A robotic hand has to be fixed to an arm whose ISO 9409-1-31.5-4-M5 face offers a 40 mm register more than 3 mm tall, and four M5 threads and a 5 mm dowel hole on a 31.5 mm circle. With heights counted from a plane 3 mm below that register's face, the hand's flange (20 mm bore) seats at 12 mm, carries three M4 cone-point set screws at 17.5 mm whose tips can reach in to an 8 mm radius, and has a 5 m6 dowel standing 4 mm down on the same 31.5 mm circle; a plastic sleeve of 42.92 mm bore is pressed round the outside from 1.5 to 11.9 mm. The piece carries 1.7 kg held level 158 mm out, plus the hand's own 0.6 kg, and 25 are needed a year.

The flange must come off by its set screws yet seat without play. I turn the piece from aluminium 6061-T6 and drill the bolt circle on the mill.

A 19.95 mm spigot enters the flange's bore. Its V-groove has 45° flanks and is centred at 17 mm, 0.5 mm below the set screws, so tightening them draws the flange down on to the metal face at 12 mm.

The M5 heads must not touch the flange. They sink into 9 mm counterbores 5.2 mm deep, which leaves 12 − 5.2 − 3 = 3.8 mm of metal under them.

The dowel hole goes right through, 9 mm long. It is drilled under size and reamed to 5 F7, 5.010 to 5.022 mm: the flange's dowel, 5.004 to 5.012 mm, then goes in and out with a light push at the tightest and has 0.018 mm of room at the loosest. The flange's dowel uses the top 4 mm, and the arm's can use the rest.

The outside is 43 mm for the pressed sleeve, with a 45 mm foot 1.5 mm high that stops it. A 10 mm bore runs through the middle.

CAD program (CadQuery, mm):

```python
"""Adapter. Bolts to a robot's ISO 9409-1-31.5-4-M5 face; the flange slips over its grooved spigot and seats on it, metal on metal."""

import cadquery as cq

LEAD_IN = 0.4
ADAPTER_TOP = 12
REGISTER, ISO_PCD, ISO_HOLE, DOWEL_D, DOWEL_ANGLE = (40, 3), 31.5, 5.5, 5, 0  # ISO 9409-1-31.5-4-M5
SPIGOT_D = 20
SPIGOT_TOP = 23
ADAPTER_BORE, ISO_SINK, SLIP = 10, (9, 5.2), 0.05
ADAPTER_CORE = 43
ADAPTER_FOOT = (45, 1.5)
GRUB_GROOVE = (15, 16.5, 17.5)  # a V: diameter and edges of its floor; it lies 0.5 under the screws, which draw the flange down


def turned(profile):
    """A round body about z from its half section (radius, z)."""
    return cq.Workplane("XZ").polyline(profile).close().revolve(360, (0, 0, 0), (0, 1, 0))


r, foot, spigot = ADAPTER_CORE / 2, ADAPTER_FOOT[0] / 2, (SPIGOT_D - SLIP) / 2
floor, (low, high) = GRUB_GROOVE[0] / 2, GRUB_GROOVE[1:]
adapter = (
    turned([(0, REGISTER[1]), (REGISTER[0] / 2, REGISTER[1]), (REGISTER[0] / 2, 0.5), (REGISTER[0] / 2 + 0.5, 0), (foot, 0), (foot, ADAPTER_FOOT[1]), (r, ADAPTER_FOOT[1]), (r, ADAPTER_TOP - 0.5), (r - 0.5, ADAPTER_TOP),
            (spigot, ADAPTER_TOP), (spigot, low - spigot + floor), (floor, low), (floor, high), (spigot, high + spigot - floor), (spigot, SPIGOT_TOP - 1), (spigot - 1, SPIGOT_TOP), (0, SPIGOT_TOP)])
    .faces(">Z").workplane()
    .hole(ADAPTER_BORE)
    .copyWorkplane(cq.Workplane("XY", origin=(0, 0, ADAPTER_TOP)))
    .polarArray(ISO_PCD / 2, DOWEL_ANGLE + 45, 360, 4)
    .cboreHole(ISO_HOLE, ISO_SINK[0], ISO_SINK[1])
    .copyWorkplane(cq.Workplane("XY", origin=(0, 0, ADAPTER_TOP)))
    .polarArray(ISO_PCD / 2, DOWEL_ANGLE, 360, 1)
    .cskHole(DOWEL_D, DOWEL_D + 2 * LEAD_IN, 90)
)

result = adapter
```
